A gripper with metal fingers has to hold a smooth 4.5 kg object without letting it slide. Please design the gripping surface that goes on each finger.

The finger's flat face is 16 mm wide. Counting back from the fingertip, 48 mm of its length is free; beyond that come the links. With the gripper shut, the two faces are 6 mm apart at the tips, and the surfaces should just meet there.

Each finger presses with about 80 N. Hands, oil, fuel and rain will get at the part, and teams will want to replace it when it is worn. 100 a year, plus spares.

To hold 44 N between two surfaces pressed with 80 N each, friction must be at least 44 / 160 = 0.28. Bare metal on a smooth object can't be trusted for that; clean, dry rubber gives 0.5 or more. I choose NBR because it stands oil and fuel. It doesn't grip surely through them, though, nor through rain: a film of oil, fuel or water can bring friction below 0.28, and a 4.5 kg object may then slide. So the pads must be wiped clean and dry before the gripper is sent out, and an oily or wet object, or any object in the rain, must be held by a handle or from beneath, not by friction alone.

The gap of 6 mm between the faces is shared equally, so each pad is 3 mm thick, a stock sheet size. It covers all of the free face, 48 x 16 mm, which keeps the pressure at about 0.1 MPa and gives the glue as much area as there is.

It is a plain rectangle with corners of 1 mm radius, cut from sheet. No mould is needed, and a worn pad can be peeled off and a new one glued on.

The part in CadQuery (millimetres):

```python
"""Finger pad."""

import cadquery as cq

FINGER_L = 60
PAD_START = 12
PAD_THICK = 3


def make_finger_pad():
    """From the finger's tip, with its back on y = 0."""
    length = FINGER_L - PAD_START
    return (
        cq.Workplane("XZ")
        .center(-length / 2, 0)
        .rect(length, 16)
        .extrude(PAD_THICK)
        .edges("|Y")
        .fillet(1)
    )


result = make_finger_pad()
```
